- Carries one door leaf of a robot's bay and swings it through 100 degrees.
- Datum: the door shaft's axis, at the arm's mid-height. Shown for a right-hand door, shut: x right, y forward.
- Shaft: 12 mm, upright. Two tolerance rings, each 12 long in a 13.5 mm seat, join arm and shaft. They slip together at 1.6 to 2.4 N m, and nothing else may grip the shaft.
- Height: two 3 mm cross pins, each 18 long, go through the shaft. The hub's lower end rests on one, and the other stands about 0.8 mm above its upper end.
- Leaf: hangs on two shoulder screws with M5 threads 8 long, on one upright axis at (−107, 80). The leaf's bearing faces stand at z ±80.5.
- Goods lie behind the line from shaft to leaf axis. In front of it about 40 mm is free.
- Leaf weight: 11 N. A guest may press down on the open leaf with 100 N, up to 230 mm from the shaft's axis.
- Half of the 12,000 a year go on left-hand doors. The arm is in view.

Seen from above, the arm is the same at every height, so I extrude the section and saw it at 160 mm. That leaves 0.5 mm at each bearing face. Both ends are alike, so a left-hand door takes the same piece upside down.

The section is a 22 mm hub, a 3 mm web and a 14 mm eye. The web bows 14 mm forward and leaves that room to the goods. On edge it is stiff: 100 N at 230 mm gives 23 N m, and over a depth of 160 mm that is about 2 MPa. A press at the leaf's far edge lies beside the arm's line and also twists the 3 mm web, at about 35 MPa, which 6063-T6 bears easily.

The bore stays as extruded at 12.8 mm, clear of the shaft. Only 13 mm at each end is reamed to 13.5 for a ring, with a lead-in. The eye's 4.2 mm hole is already the tapping size for M5. Powder coat finishes it, with the fits masked.

The model, in CadQuery:

```python
"""Door arm. The brief's datum lies at ARM_PIVOT, at the height ARM_Z, and not at this program's origin."""

import cadquery as cq

Z = cq.Vector(0, 0, 1)
ARM_PIVOT = cq.Vector(177, 125)
LEAF_PIVOT = cq.Vector(70, 205)
ARM_Z, ARM_H, ARM_WEB, ARM_BOW, ARM_HUB_D, ARM_EYE_D = 420.5, 160, 3, 14, 22, 14
RING_D = 13.5
RING_SEAT = 13
SHAFT_D = 12

ARM_BORE, ARM_PORT, ARM_TAP = SHAFT_D + 0.8, 4.2, 12  # the bore stays as extruded, well clear of the shaft

low, high = ARM_Z - ARM_H / 2, ARM_Z + ARM_H / 2


def arm_web():
    """The bowed web, from pivot to pivot."""
    chord = LEAF_PIVOT - ARM_PIVOT
    side = chord.normalized().cross(Z)
    bow = ARM_PIVOT + chord * 0.5 + side * ARM_BOW
    radius = ((chord.Length / 2) ** 2 + ARM_BOW**2) / (2 * ARM_BOW)
    centre = bow - side * radius
    outer, inner = (
        [centre + (p - centre) * ((radius + offset) / radius) for p in (ARM_PIVOT, bow, LEAF_PIVOT)]
        for offset in (ARM_WEB / 2, -ARM_WEB / 2)
    )
    return (
        cq.Workplane("XY", origin=(0, 0, low))
        .moveTo(outer[0].x, outer[0].y)
        .threePointArc(outer[1], outer[2])
        .lineTo(inner[2].x, inner[2].y)
        .threePointArc(inner[1], inner[0])
        .close()
        .extrude(ARM_H)
    )


# a hub on the shaft, a bowed web and the eye for the leaf
part = arm_web()
for centre, outside, inside in ((ARM_PIVOT, ARM_HUB_D, ARM_BORE), (LEAF_PIVOT, ARM_EYE_D, ARM_PORT)):
    post = cq.Workplane("XY", origin=(centre.x, centre.y, low))
    part = part.union(post.circle(outside / 2).extrude(ARM_H))
    part = part.cut(post.circle(inside / 2).extrude(ARM_H))

for z, way in ((low, 1), (high, -1)):
    tap = cq.Workplane("XY", origin=(LEAF_PIVOT.x, LEAF_PIVOT.y, z)).circle(5 / 2).extrude(way * ARM_TAP)
    seat = cq.Workplane("XY", origin=(ARM_PIVOT.x, ARM_PIVOT.y, z)).circle(RING_D / 2).extrude(way * RING_SEAT)
    part = part.cut(tap).cut(seat)

# the seats of the tolerance rings, with their lead-in
result = (
    part.faces("<Z or >Z")
    .edges("%CIRCLE")
    .filter(lambda e: abs(e.radius() - RING_D / 2) < 0.01)
    .chamfer(0.5)
)
```
